- The fixed strip of an aircraft's upper surface between the equipment bay's cover and the cargo lid.
- Datum: x from the centreline, y aft from the wing's leading edge, z up from the ground.
- Outer face: straight lines through (y, z) = (90, 1276), (400, 1279) and (960, 1228), blended at the middle point by a radius of 1,100.
- The cover ends at y = 224; the lid begins at 696.
- Supports: cross flanges at y = 200 to 242, 323 to 343 and 648 to 690; wall flanges out to x = ±940, at y = 158 to 295 and 505 to 635 only. The lid's hinge leaf lies on the rear one.
- Two aerials, 70 across, at x = ±300, y = 570; cable in the middle, M4 threads 22 to each side.
- Suction: 2.9 kN in all.
- Sun and rain.
- 48 a year.

The surface bends one way only, by less than 6° in all, so a flat sheet can be rolled to it without any forming tool. I use 0.5 mm 6061-T6, cut by laser with every hole in place, then rolled and painted.

The sheet is 1,880 mm wide and runs from y = 225 to 690. That leaves 1 mm to the cover and 6 mm to the lid, where the hinge's knuckles lie.

Rivets of 3.2 mm follow the supports: 45 on each cross flange, the rear ones through the hinge leaf, three on each wall and eight on each of twelve ribs. The suction is 2.9 kN on 0.874 m², or 3.3 kPa. Those 237 don't share it evenly: the mean is about 12 N, but a rivet in the middle row holds up to 40 x 222 mm of skin, or about 30 N.

Five rivets on a flange could bear the load, at up to 310 N each, but the sheet couldn't. Across the 420 mm between them it would see about 1,200 MPa in bending, five times its yield of some 240 MPa, lift off its flanges and drag at the rivets. So the rivets along all three cross flanges stand 40 mm apart. That alone isn't enough: between the two rear flanges the skin would pull at about 9 N/mm, and flanges of 1 mm sheet, 1.8 m long, would bow towards each other. So twelve ribs run fore and aft between those two, with their rivets at x = ±80, ±240, ±400, ±560, ±720 and ±880, which is clear of the aerials. Across 160 mm the sheet then sees about 170 MPa in bending, and a rib about 65 MPa.

This asks two things of the neighbours' designers. The three flanges and the fixed hinge leaf need 3.3 mm holes to match, 45 in each, in place of their five or six. The ribs are new pieces, for the designer of the beams that carry the flanges. Each is a 20 x 20 mm angle of 1 mm 6061-T6, bowed by 4 mm to follow the skin, with eight holes from y = 355 to 635. Its upright leg stands 12 mm inboard of the rivets, so that the outermost ribs clear the wing's rear carry-through plate. The leg runs on under the middle flange, and its ends are turned inboard and riveted to the beams' webs.

Each aerial gets a 10 mm hole for its cable and two 4.5 mm holes for screws from below, so the outside stays clean.

The model, in CadQuery:

```python
"""Deck skin."""

import math
import cadquery as cq

SKIN = 0.5
TAB_RIVET = 12
RIVET = 3.2
RIVET_PLAY = 0.1
CLEAR = {3: 3.4, 4: 4.5, 5: 5.5, 6: 6.6, 8: 9, 10: 11, 12: 13}
HALF = 940
TOP = [(90, 1276), (400, 1279, 1100), (960, 1228)]
DECK_START = 225
LID_HINGE_Y = 693
WALL_RIVET_X = HALF - TAB_RIVET
TOP_TABS = [(158, 295), (505, 635)]
CROSS_RIVETS = range(-880, 881, 40)  # on each cross flange; much further apart, the thin sheet would lift between them
DECK_RIBS, DECK_RIB_RIVETS = range(-880, 881, 160), range(355, 636, 40)  # the ribs' rivet lines, and the rivets along each
BOOM_BEAM_Y = 323
HINGE_RIVET = 16
AERIAL_AT = (300, 570)

BEND_Y, BEND_Z, BEND_RADIUS = TOP[1]


def flat_plane(a, b):
    """The plane of a flat from a to b: origin at the bend's corner, y aft along the skin, z outward."""
    return cq.Plane(origin=(0, BEND_Y, BEND_Z), xDir=(1, 0, 0), normal=(0, a[1] - b[1], b[0] - a[0]))


FRONT, REAR = flat_plane(TOP[0], TOP[1]), flat_plane(TOP[1], TOP[2])


def along(flat, y):
    """The distance along the flat from the bend's corner to this y."""
    return (y - BEND_Y) / flat.yDir.y


def section_point(flat, distance, depth=0.0):
    """The (y, z) point at that distance along the flat and that depth under it."""
    point = flat.toWorldCoords((0, distance, -depth))
    return point.y, point.z


def drills(flat, points, d):
    """Cutters for holes square to the flat, at these (x, distance along) points."""
    return cq.Workplane(flat).pushPoints(points).circle(d / 2).extrude(9, both=True)


# The sheet, bent to its (y, z) outline
reach = BEND_RADIUS * math.tan(FRONT.yDir.getAngle(REAR.yDir) / 2)
start, end = along(FRONT, DECK_START), along(REAR, LID_HINGE_Y - 3)

skin = (
    cq.Workplane("YZ")
    .moveTo(*section_point(FRONT, start))
    .lineTo(*section_point(FRONT, -reach))
    .tangentArcPoint(section_point(REAR, reach), relative=False)
    .lineTo(*section_point(REAR, end))
    .lineTo(*section_point(REAR, end, SKIN))
    .lineTo(*section_point(REAR, reach, SKIN))
    .tangentArcPoint(section_point(FRONT, -reach, SKIN), relative=False)
    .lineTo(*section_point(FRONT, start, SKIN))
    .close()
    .extrude(HALF, both=True)
)

# Rivets: the cross flanges, the ribs and the walls' flanges
rivets = [(x, y) for y in (DECK_START + 8, BOOM_BEAM_Y + TAB_RIVET) for x in CROSS_RIVETS]
rivets += [(x, y) for x in DECK_RIBS for y in DECK_RIB_RIVETS]
edge_rivets = [y for y0, y1 in TOP_TABS for y in (y0 + 22, y1 - 22) if y > DECK_START]
rivets += [(side * WALL_RIVET_X, y) for side in (1, -1) for y in edge_rivets]

front_rivets = [(x, along(FRONT, y)) for x, y in rivets if y <= BEND_Y]
rear_rivets = [(x, along(REAR, y)) for x, y in rivets if y > BEND_Y]
rear_rivets += [(x, along(REAR, LID_HINGE_Y) - HINGE_RIVET) for x in CROSS_RIVETS]

# Aerials: a hole for each, between its two screws
aerials = [(side * AERIAL_AT[0], along(REAR, AERIAL_AT[1])) for side in (1, -1)]
aerial_screws = [(x + s * 22, y) for x, y in aerials for s in (1, -1)]

result = (
    skin
    .cut(drills(FRONT, front_rivets, RIVET + RIVET_PLAY))
    .cut(drills(REAR, rear_rivets, RIVET + RIVET_PLAY))
    .cut(drills(REAR, aerials, 10))
    .cut(drills(REAR, aerial_screws, CLEAR[4]))
)
```
